This is the left front corner upright of a low-priced rustic TV cabinet. It is on show, carries the case and hangs a door. 100 a year.

Heights are from the ground, depths from the cabinet's front face, widths outward from the post's inner face.
- Top slab rests at 712 mm.
- Front rails enter the inner face, 35 deep. Tenons are 30 long and 17.8 thick: 38.8 high at 53.5, 19.8 high at 693.
- Side rails meet the post at depth 70. Tenons 38.8 high, 17.8 thick, 20 long, at width 28.5, heights 53.5 and 683.5.
- A 9 mm side panel between those rails enters 7.5 mm, also at width 28.5.
- Two hinges at 200 and 556: leaves 50 × 25 × 2 mm, flush with the inner face, pins 3.5 mm in front. Three 3 × 25 screws each, 18 apart, 13 from the pin.
- Load: 1.3 kN down; 283 N pulling inward at the upper pin.
- Room outward: 80 mm.
- The shop's router has an 8 mm cutter.

The post has to look heavy, cost little and give hinge screws solid wood, so it is sawn from pine, 57 × 70 × 712 mm. Load hardly matters: 1300 N on the roughly 3000 mm² left at the lower mortises is about 0.4 MPa.

The joints set the layout. Front-rail mortises are 31 mm deep and side-rail mortises 21, each 1 mm more than its tenon so that shoulders close. At these depths 3.5 mm of wood remains between the two sets, even at the relieved corners. The 8 mm cutter runs into each corner to let square tenons seat, and a 2 mm chamfer leads them in.

A groove 9.2 mm wide and 8 deep takes the panel. Hinge seats are 2 mm deep, so the leaves lie flush. The leaf pries on its screws: 283 × 25 / (3 × 12) = 197 N each, which 25 mm screws in side grain can hold. Their pilots are 2 mm across and 25.5 deep. The outer long edges are rounded 2 mm.

The part in CadQuery (millimetres):

```python
"""Front post left.

z = 0 is the ground. x = y = 0 is the middle of the post's section, 28.5 mm outward
from its inner face and 35 mm behind its front face; x points inward, y to the rear.
"""

import cadquery as cq

HEIGHT = 750
POST, RAIL, FRAME = 57, 38, 70  # wide face, narrow face and depth of the frame's stock
FOOT = 25
EASE = 2
SIDE_PLY = 9
FIT, END_ROOM = 0.2, 1  # play at the glue faces; room at sawn ends, so that shoulders close
MORTISE, SHOULDER, TENON, STUB = 18, 9, 30, 20
RELIEF, RELIEF_IN = 8, 2.5  # the cutter runs into each corner, so that square tenons seat
LEAD_IN = 2  # chamfer at the mouth of the case's mortises, under the shoulders
GROOVE = 8
TOP_THICK = 38
HINGE_LENGTH, HINGE_PITCH, KNUCKLE = 50, 356, 7
LEAF = 25
LEAF_THICK = 2
LEAF_CORNER = 4
LEAF_SCREWS, LEAF_SCREW, LEAF_PITCH, LEAF_PILOT = 3, 13, 18, (2, 25.5)
CASE_TOP = HEIGHT - TOP_THICK
FRONT_Y = FRAME / 2
FLOOR_Z = FOOT + POST
LOWER_Z = FOOT + POST / 2
UPPER_Z = CASE_TOP - RAIL / 2
SIDE_RAIL_Z = (LOWER_Z, CASE_TOP - POST / 2)
OPENING = CASE_TOP - RAIL - FLOOR_Z
MID_Z = FLOOR_Z + OPENING / 2
HINGE_Y = -KNUCKLE / 2
UP = (0, 0, 1)


def row(count, pitch, middle=0):
    return [middle + (n - (count - 1) / 2) * pitch for n in range(count)]


HINGE_Z = row(2, HINGE_PITCH)


def on_face(at, into, grain=UP):
    """A place on a face of the post, with z into the wood."""
    return cq.Plane(origin=at, xDir=grain, normal=into).location


def rounded(length, width, radius):
    return cq.Sketch().rect(length, width).vertices().fillet(radius)


def mortise(face, tenon):
    length, depth = face - 2 * SHOULDER, tenon + END_ROOM
    mouth = (
        cq.Workplane("XY")
        .placeSketch(rounded(length + 2 * LEAD_IN, MORTISE + 2 * LEAD_IN, RELIEF_IN + LEAD_IN))
        .extrude(RELIEF_IN, taper=45)
    )
    return (
        cq.Workplane("XY")
        .rect(length, MORTISE)
        .extrude(depth)
        .rarray(length - 2 * RELIEF_IN, MORTISE - 2 * RELIEF_IN, 2, 2)
        .circle(RELIEF / 2)
        .extrude(depth)
        .union(mouth)
    )


def hinge_seat():
    """Room for a leaf on either side of the pin, which lies along x."""
    return (
        cq.Workplane("XY")
        .placeSketch(rounded(HINGE_LENGTH + FIT, 2 * LEAF + FIT, LEAF_CORNER))
        .extrude(LEAF_THICK)
        .rarray(LEAF_PITCH, 2 * LEAF_SCREW, LEAF_SCREWS, 2)
        .circle(LEAF_PILOT[0] / 2)
        .extrude(LEAF_PILOT[1])
    )


def cut(body, room, *places):
    for place in places:
        body = body.cut(room.val().moved(place))
    return body


# A corner post whose side rails lie toward +y
low, high = SIDE_RAIL_Z
leg = (
    cq.Workplane("XY")
    .box(POST, FRAME, CASE_TOP, centered=(True, True, False))
    .edges("|Z and <X")
    .fillet(EASE)
)
leg = cut(leg, mortise(POST, STUB), *[on_face((0, FRAME / 2, z), (0, -1, 0)) for z in (low, high)])
leg = leg.cut(
    cq.Workplane("XY", origin=(0, FRAME / 2, (low + high) / 2)).box(SIDE_PLY + FIT, 2 * GROOVE, high - low)
)

x, into = POST / 2, (-1, 0, 0)
leg = cut(leg, mortise(POST, TENON), on_face((x, 0, LOWER_Z), into))
leg = cut(leg, mortise(RAIL, TENON), on_face((x, 0, UPPER_Z), into))
leg = cut(leg, hinge_seat(), *[on_face((x, HINGE_Y - FRONT_Y, MID_Z + z), into) for z in HINGE_Z])

result = leg
```
